The underside of a toy quadcopter's folding arm has to be closed, and the craft stands on it here. Datum: x outwards, z up from the arm's underside, mm; the ground is at z -32.4.
- Arm: 11 wide, with 1 mm walls and a 19.2 pod at (77.5, 0). The pod's foot is an ellipse, 21.8 long and 18.2 wide, about (80, 0). From x 67.4 to the pod the arm is 13.2 wide, with ears 3.6 across round the two screws there. On the centre line its underside rises from z 0 at x 25.3 to 4.2 at x 21 and inwards; this ramp lies 0.36 further out for each mm towards the hinge's side.
- Hinge post at (0, -5.5), 5.0 across; round it the arm has a knuckle 10.4 across.
- Spines in the arm at y 2.2 and -0.7, 1.1 thick, above z 5.6, with webs at x 11.96 and 18.04; the root's load is to be shared here.
- Screws 1.4 x 5 from below at (44, 0), (67.4, ±6.4), (88.8, 0).
- Motor 8 x 16, axis z 6, x 52.4 to 68.4, to be held up in its seat.
- Rotor shaft at (77.5, 0), ending at z 0.5, in a bush 4 x 2 from z 0.4.
- Landing: 3.1 N on the foot.
- Yearly need: 300,000.

One ABS moulding can be lid, bearing seat and leg together, which saves a joint just where the landing load comes in.

The plate follows the arm's outline and ramp. It is 1.4 mm thick measured upright, which leaves about 1.0 mm square to the ramp. The leg is 12.4 mm wide where it leaves the pod and 6.6 mm at the ground, because a sideways push bends it most at the top. It is hollow from above, because a solid leg would sink. The wall is about 1 mm outside and 2.5 mm towards the arm, where the bush's boss stands in the way.

At the root two keys, 2 mm high, stand beside the spines and fit between the webs with 0.04 mm at each end. When the arm bends, they push on the webs and the plate carries its share.

The bush is pressed into a 3.95 mm seat inside a 6 mm boss. Below it the boss is closed, with 0.3 mm left under the shaft. Two saddles hold the motor up, and slots near it let air in.

CAD program (build123d, mm):

```python
"""Front right cover."""

import math
from collections import namedtuple
from functools import cache
from build123d import *

WALL, ARM_WALL = 1.1, 1.0
DRAFT, RIB_DRAFT = 1.0, 0.6
RIB, DEEP_RIB = 1.0, 1.3
LEAST_DRAFT = 0.5
SEAM = 0.1
PILOT_D, CLEAR_D, SINK_D, BOSS_D = 1.1, 1.6, 3.0, 3.0
LEAD_IN = 0.3  # chamfer at the mouth of a seat
LONG_SCREW = 5
SIDES = (-1, 1)
HOOK_PLAY = 0.04
FRONT_X = -20
REAR_X = 41
FRONT_Z, REAR_Z = 32.4, 7.6
FRONT_ANGLE, REAR_ANGLE = 117.5, 59
FRONT_FOLD, REAR_FOLD = 119.9, 118  # a folded front arm rests against the top shell
REACH, OFFSET = 77.5, 5.5
ARM_W, ARM_H, COVER_T = 11, 11.9, 1.4
ROOT_Z, FRONT_ROOT_TOP, REAR_ROOT_TOP = 4.2, 10.1, 10.9
ROOT_SIDE, ROOT_HEEL, RAMP_X, RAMP_L, RAMP_SKEW = 4, 4.5, 21, 4.3, 0.36
KNUCKLE_R = 5.2
POST_D = 5
POST_PLAY = 0.1
SPINE_X, SPINE_Y, KEY_X, KEY_H = (2.5, 30), (-2.2, 0.7), (12, 18), 2  # two spines, with the leads between them and the cover's keys outside them
WIRE_ANGLE = 150
WIRE_SLOT = 2.4
CLICK_R, CLICK_AT, CLICK_LEAD = 0.8, 5, 9  # ribs on the knuckle
POD_R, POD_H, CAP_R, CAP_H, CAP_BOSS_H, CAP_BOSS_D = 9.6, 13, 8.7, 14, 14.5, 6.7
EGG_SHIFT, EGG_A, EGG_B, EGG_H = 2.5, 10.9, 9.1, 7.8
SOCKET_W, SOCKET_LIP, SOCKET_DEPTH = 11, 1.4, 0.6  # the blade guard's socket in the egg's ledge: a shallow pocket
CLIP_W, CLIP_Z, CLIP_DEPTH = 5, 3.6, 0.4
NECK_X, NECK_W = 67.4, 13.2
EAR_Y, EAR_D, EAR_H = 6.4, 3.6, 8.5
MID_SCREW_X, TIP_SCREW_X, SINK = 44, 88.8, 0.45
TOP_VENT_X, TOP_VENT_Y, LOW_VENT_X, LOW_VENT_Y, VENT_L = (51.5, 57.5, 63.5), 3, (57.7, 63.6), 1.9, 4
STUB_X, STUB_Y, STUB_H, PEEP_X, DIMPLE_D = 75.3, 5.4, 1.5, 71.5, 2
LEG_TOP, LEG_TIP = (78, 87, 12.4, 2.4), (78.6, 84.2, 6.6, 1.6)  # x from, x to, width, bevel
MOTOR_D = 8
MOTOR_L = 16
MOTOR_X = 68.4
MOTOR_Z = 6
CRADLE_X, CRUSH, CRADLE_TIGHT = (54.5, 66.7), 0.05, 0.2  # the can is pressed between the cradles' flanks, and the cover's saddles shut it in
BUSH_BORE, BUSH_D, BUSH_L, BUSH_TIGHT, BUSH_BOSS_D = 1.5, 4, 2, 0.05, 6  # sintered bush 1.5 x 4 x 2
LOW_BUSH_Z, TOP_BUSH_Z = 0.4, 10.2  # each is shut in between its shoulder and the crown wheel
SHAFT_Z = (0.5, 17.4)
SHAFT_ROOM = 0.3
WELL_Z, WELL_D = 13.1, 4.9  # the hub's neck reaches into a well in the pod's cap
Corner = namedtuple("Corner", "name x side z angle fold hand spin hub blades")
CORNERS = [
    Corner("front left", FRONT_X, -1, FRONT_Z, -FRONT_ANGLE, FRONT_FOLD, 1, -1, -88, (-88, 69)),
    Corner("front right", FRONT_X, 1, FRONT_Z, FRONT_ANGLE, -FRONT_FOLD, -1, 1, -75, (-79, -4)),
    Corner("rear left", REAR_X, -1, REAR_Z, -REAR_ANGLE, -REAR_FOLD, -1, 1, -157, (-27, -41)),
    Corner("rear right", REAR_X, 1, REAR_Z, REAR_ANGLE, REAR_FOLD, 1, -1, -78, (108, -41)),
]


def tan(degrees):
    return math.tan(math.radians(degrees))


def polar(r, degrees, x=0, y=0):
    return x + r * math.cos(math.radians(degrees)), y + r * math.sin(math.radians(degrees))


def inset(points, by):
    """An anticlockwise outline with all its sides moved inward."""
    moved = []
    for a, b, c in zip(points[-1:] + points, points, points[1:] + points[:1]):
        u, v = (Vector(b) - Vector(a)).normalized(), (Vector(c) - Vector(b)).normalized()
        shift = Vector(-u.Y - v.Y, u.X + v.X) * (by / (1 + u.dot(v)))
        moved.append((b[0] + shift.X, b[1] + shift.Y))
    return moved


def tapered(low, z0, high, z1):
    return Solid.make_loft([Wire.make_polygon([(x, y, z) for x, y in points]) for points, z in ((low, z0), (high, z1))], ruled=True)


def prism(points, z0, z1, draft=0):
    """The outline at z0, narrowing by the draft on its way to z1."""
    return tapered(points, z0, inset(points, abs(z1 - z0) * tan(draft)), z1)


def slab(xs, ys, z0, z1, draft=0):
    (x0, x1), (y0, y1) = sorted(xs), sorted(ys)
    return prism([(x0, y0), (x1, y0), (x1, y1), (x0, y1)], z0, z1, draft)


def about(middle, size):
    return middle - size / 2, middle + size / 2


def post(x, y, z0, z1, d, draft=0):
    """A round boss or core pin of diameter d at z0, narrowing by the draft on its way to z1."""
    base, h = Plane((x, y, z0), z_dir=(0, 0, z1 - z0)), abs(z1 - z0)
    return Solid.make_cone(d / 2, d / 2 - h * tan(draft), h, base) if draft else Solid.make_cylinder(d / 2, h, base)


def across(profile, y0, y1, skew=0):
    """A profile of (x, z) points drawn out from y0 to y1; skew shifts it in x for each mm of y."""
    face = Face(Wire.make_polygon([(x + skew * y0, y0, z) for x, z in profile]))
    return Solid.extrude(face, (skew * (y1 - y0), y1 - y0, 0))


def pilot(x, y, z, depth):
    """The cored hole for a tapping screw, with its lead-in; a negative depth runs downward."""
    return [post(x, y, z, z + depth, PILOT_D), post(x, y, z, z + math.copysign(0.25, depth), PILOT_D + 0.3, 35)]


def root_top(c):
    return FRONT_ROOT_TOP if c.x == FRONT_X else REAR_ROOT_TOP


ARM_SCREWS = [(MID_SCREW_X, 0, SINK), (NECK_X, -EAR_Y, 0), (NECK_X, EAR_Y, 0), (TIP_SCREW_X, 0, SINK)]


def underside(z):
    """All that lies under a surface z above the arm's underside, with its slanted ramp."""
    return across([(-30, ROOT_Z + z), (RAMP_X, ROOT_Z + z), (RAMP_X + RAMP_L, z), (120, z), (120, -60), (-30, -60)], -30, 30, RAMP_SKEW)


def egg(by, top, draft=DRAFT):
    """The egg-shaped foot of a pod."""
    with BuildPart() as foot:
        for z in (0, top):
            less = by + z * tan(2 * draft)
            with BuildSketch(Plane.XY.offset(z)):
                with Locations((REACH + EGG_SHIFT, 0)):
                    Ellipse(EGG_A - less, EGG_B - less)
        loft(ruled=True)
    return foot.part


def arm_skin(top, by=0, draft=DRAFT):
    """An arm with its hinge on the +Y side, as one solid."""
    side = ARM_W / 2
    outline = [(REACH - 4, -side), (REACH - 4, side), (RAMP_X + 3.8, side), (RAMP_X + 1.5, ROOT_SIDE), (7.2, ROOT_SIDE), polar(KNUCKLE_R - 0.3, 35, 0, OFFSET), polar(KNUCKLE_R - 0.15, 228, 0, OFFSET), (ROOT_HEEL, -side)]
    with BuildPart() as skin:
        add([prism(inset(outline, by), 0, ARM_H - by, draft), post(0, OFFSET, ROOT_Z - 1, ARM_H, 2 * (KNUCKLE_R - by), draft / 2)])
        step = RAMP_X - 0.5 + by
        add(across([(-20, top - by), (step, top - by), (step + 2, ARM_H - by + 0.2), (step + 2, 20), (-20, 20)], -20, 20, RAMP_SKEW), mode=Mode.SUBTRACT)
        add([post(REACH, 0, 0, POD_H - by, 2 * (POD_R - by), draft), egg(by, EGG_H - SOCKET_DEPTH - by if by else EGG_H, draft)])
        if not by:
            add([slab((NECK_X, REACH), about(0, NECK_W), 0, ARM_H + 0.4, draft)] + [post(NECK_X, s * EAR_Y, 0, EAR_H, EAR_D, draft) for s in SIDES])
    return skin.part


def motor_seat():
    return Solid.make_cylinder((MOTOR_D - CRUSH) / 2, MOTOR_L, Plane.YZ.offset(MOTOR_X - MOTOR_L)).moved(Pos(0, 0, MOTOR_Z))


def arm(c):
    top, ceiling = root_top(c), ARM_H - ARM_WALL / 2
    inboard = 90 + abs(c.angle) if c.x == FRONT_X else 270 - abs(c.angle)
    with BuildPart() as part:
        add(arm_skin(top))
        add([post(*polar(CLICK_AT, a, 0, OFFSET), ROOT_Z, top, 2 * CLICK_R, RIB_DRAFT) for a in (inboard - CLICK_LEAD, inboard - abs(c.fold) + CLICK_LEAD)])
        add([post(REACH, 0, POD_H, CAP_H, 2 * CAP_R, 20), post(REACH, 0, CAP_H, CAP_BOSS_H, CAP_BOSS_D)])
        add([arm_skin(top, ARM_WALL), underside(COVER_T)], mode=Mode.SUBTRACT)
        with BuildSketch(Plane.XY.offset(CAP_H)):  # the cap imitates the spokes of a brushless motor
            with Locations((REACH, 0)):
                Circle(CAP_R - 1.5)
                Circle(BUSH_BOSS_D / 2 + 0.6, mode=Mode.SUBTRACT)
                with PolarLocations(0, 3, 30, 180):
                    Rectangle(2 * CAP_R, 1.3, mode=Mode.SUBTRACT)
        extrude(amount=POD_H + 0.1 - CAP_H, mode=Mode.SUBTRACT)

        # motor cradle, spines of the root with webs for the cover's keys, a back for the clip's seat, bush seat and screw bosses
        inner = about(0, ARM_W - ARM_WALL)
        flanks = slab((0, REACH), about(0, MOTOR_D - CRADLE_TIGHT), 0, MOTOR_Z + 1)
        add([slab(about(x, RIB), inner, MOTOR_Z - 1.2, ceiling, -RIB_DRAFT) - flanks - (motor_seat() & slab((0, REACH), about(0, MOTOR_D - CRADLE_TIGHT), 0, ARM_H)) for x in CRADLE_X])
        root = [slab((x, SPINE_X[1]), about(y, WALL), ROOT_Z + COVER_T, ARM_H, -RIB_DRAFT) for x, y in zip((0, SPINE_X[0]), SPINE_Y)]
        root += [slab((x + s * HOOK_PLAY, x + s * RIB), (y, 10 * t), ROOT_Z + COVER_T, ARM_H, -LEAST_DRAFT) for x, s in zip(KEY_X, SIDES) for y, t in zip(SPINE_Y, SIDES)]
        within = arm_skin(top, ARM_WALL / 2)
        add([rib & within for rib in root + [slab((TIP_SCREW_X, REACH + 20), about(0, 2 * CLIP_W), COVER_T, EGG_H, -RIB_DRAFT)]])
        add(slab((MOTOR_X + 0.1, MOTOR_X + 0.1 + RIB), inner, MOTOR_Z - 2, POD_H - ARM_WALL + 0.05, -RIB_DRAFT) - slab(about(MOTOR_X, 4), (-2.1, 2.1), MOTOR_Z + 2.2, 0, -DRAFT))
        add(slab((MOTOR_X - MOTOR_L - 0.1 - RIB, MOTOR_X - MOTOR_L - 0.1), (-1.3, 1.3), MOTOR_Z + 2.2, ceiling))
        add([post(MID_SCREW_X, 0, COVER_T, ceiling, BOSS_D + 0.2, -RIB_DRAFT), post(TIP_SCREW_X, 0, COVER_T, EGG_H - ARM_WALL, BOSS_D, -RIB_DRAFT), post(REACH, 0, TOP_BUSH_Z, POD_H, BUSH_BOSS_D)])
        add([hole for x, y, z in ARM_SCREWS for hole in pilot(x, y, COVER_T, LONG_SCREW + z - COVER_T + 0.8)], mode=Mode.SUBTRACT)
        add([post(REACH, 0, TOP_BUSH_Z, TOP_BUSH_Z + BUSH_L, BUSH_D - BUSH_TIGHT), post(REACH, 0, TOP_BUSH_Z, TOP_BUSH_Z + 0.3, BUSH_D + 0.3, 35), post(REACH, 0, TOP_BUSH_Z, CAP_BOSS_H, BUSH_BORE + 0.5), post(REACH, 0, WELL_Z, CAP_BOSS_H, WELL_D)], mode=Mode.SUBTRACT)

        with BuildSketch(Plane.XY.offset(top - ARM_WALL)):
            with Locations((0, OFFSET)):
                Circle((POST_D + POST_PLAY) / 2 - (top - ARM_WALL - ROOT_Z) * tan(LEAST_DRAFT))
                Rectangle(KNUCKLE_R - ARM_WALL - 0.1, WIRE_SLOT, rotation=WIRE_ANGLE, align=(Align.MIN, Align.CENTER))
        with BuildSketch(Plane.XY.offset(ARM_H - ARM_WALL)):
            with Locations(*[(x, s * TOP_VENT_Y) for x in TOP_VENT_X for s in SIDES]):
                RectangleRounded(VENT_L, 1.3, 0.4)
        extrude(amount=2 * ARM_WALL, mode=Mode.SUBTRACT)
        # socket of the blade guard, and the seat of its clip
        socket = slab((REACH, REACH + 20), about(0, SOCKET_W), EGG_H - SOCKET_DEPTH, POD_H) & egg(SOCKET_LIP, POD_H, 0)
        clip = slab((TIP_SCREW_X, REACH + 20), about(0, CLIP_W), CLIP_Z, EGG_H + 1, -2 * DRAFT)
        add([socket - post(REACH, 0, 0, POD_H, 2 * POD_R, DRAFT), clip - egg(CLIP_DEPTH, POD_H)], mode=Mode.SUBTRACT)
    return part.part


def leg_outline(x0, x1, width, bevel=LEAD_IN):
    """Flat and bevelled toward the body, round toward the outside."""
    w, x = width / 2, x0 + bevel
    flat = Wire.make_polygon([(x, w), (x0, w - bevel), (x0, bevel - w), (x, -w)], close=False)
    return Wire([*flat.edges(), Edge.make_three_point_arc((x, -w), (x1, 0), (x, w))])


def leg_core():
    """The hollow of a leg, beside the low bush's boss."""
    x = REACH + BUSH_BOSS_D / 2 + 0.2
    top, tip = leg_outline(x, LEG_TOP[1] - ARM_WALL, LEG_TOP[2] - 2 * WALL), leg_outline(x + 0.35, LEG_TIP[1] - ARM_WALL, LEG_TIP[2] - 2 * WALL)
    return Solid.make_loft([Pos(0, 0, COVER_T - FRONT_Z) * tip, Pos(0, 0, COVER_T) * top], ruled=True)


def cover(c):
    with BuildPart() as part:
        add(arm_skin(root_top(c), draft=0) & underside(COVER_T))
        add(underside(0), mode=Mode.SUBTRACT)
        add([post(REACH, 0, 0, -1.2, BUSH_BOSS_D - 0.6, 5), post(REACH, 0, COVER_T, LOW_BUSH_Z + BUSH_L, BUSH_BOSS_D)])
        add(post(REACH, 0, -1.2, -0.8, DIMPLE_D, 20), mode=Mode.SUBTRACT)
        for s in SIDES:
            add([slab(about(STUB_X, 3), about(s * STUB_Y, 1.2), 0, -STUB_H, 3), slab(about(STUB_X + 0.5, 1.2), about(s * STUB_Y, 3), 0, -STUB_H, 3)])
        if c.x == FRONT_X:
            add(Solid.make_loft([Pos(0, 0, -FRONT_Z) * leg_outline(*LEG_TIP), leg_outline(*LEG_TOP)], ruled=True))
            fillet(part.faces().sort_by(Axis.Z)[0].edges(), 0.6)
            add(leg_core(), mode=Mode.SUBTRACT)

        # saddles for the motor, lips that locate the cover, and keys that make it bear the root's load with the arm
        room = ARM_W / 2 - ARM_WALL - SEAM - 0.05
        add([slab(about(x, RIB), (-3.3, 3.3), COVER_T, MOTOR_Z - 1.7) - motor_seat() for x in CRADLE_X])
        add([slab((32, 40), (s * room, s * (room - RIB)), COVER_T, COVER_T + 1) for s in SIDES])
        (x0, x1), z0, z1 = KEY_X, ROOT_Z + COVER_T, ROOT_Z + COVER_T + KEY_H
        key = [(x0, z0), (x1, z0), (x1, z1 - LEAD_IN), (x1 - LEAD_IN, z1), (x0 + LEAD_IN, z1), (x0, z1 - LEAD_IN)]
        add([across(key, y + s * (WALL / 2 + 2 * SEAM), y + s * (WALL / 2 + 2 * SEAM + DEEP_RIB)) for y, s in zip(SPINE_Y, SIDES)])
        add([post(REACH, 0, LOW_BUSH_Z, LOW_BUSH_Z + BUSH_L, BUSH_D - BUSH_TIGHT), post(REACH, 0, LOW_BUSH_Z + BUSH_L, LOW_BUSH_Z + BUSH_L - 0.3, BUSH_D + 0.3, 35), post(REACH, 0, SHAFT_Z[0] - SHAFT_ROOM, LOW_BUSH_Z, BUSH_BORE + 0.5)], mode=Mode.SUBTRACT)
        with BuildSketch():
            with Locations(*[(x, y) for x, y, z in ARM_SCREWS]):
                Circle(CLEAR_D / 2)
            with Locations(*[(x, s * LOW_VENT_Y) for x in LOW_VENT_X for s in SIDES]):
                SlotOverall(VENT_L, 1.9)
            with Locations((PEEP_X, 0), (11, -1.5)):
                Circle(0.6)
            with Locations((0, OFFSET)):
                Circle((POST_D + POST_PLAY) / 2)
        extrude(amount=ROOT_Z + COVER_T, mode=Mode.SUBTRACT)
        add([post(x, y, 0, z, SINK_D - 0.1) for x, y, z in ARM_SCREWS if z], mode=Mode.SUBTRACT)
        add(post(0, OFFSET, ROOT_Z, ROOT_Z + 0.2, POST_D + POST_PLAY + 0.3, 40), mode=Mode.SUBTRACT)
    return part.part


@cache
def front_pair():
    return arm(CORNERS[0]), cover(CORNERS[0])


shape = front_pair()[1]
c = CORNERS[1]

with BuildPart() as part:
    add(shape)
    if c.hand < 0:
        mirror(about=Plane.XZ, mode=Mode.REPLACE)

result = part.part
```
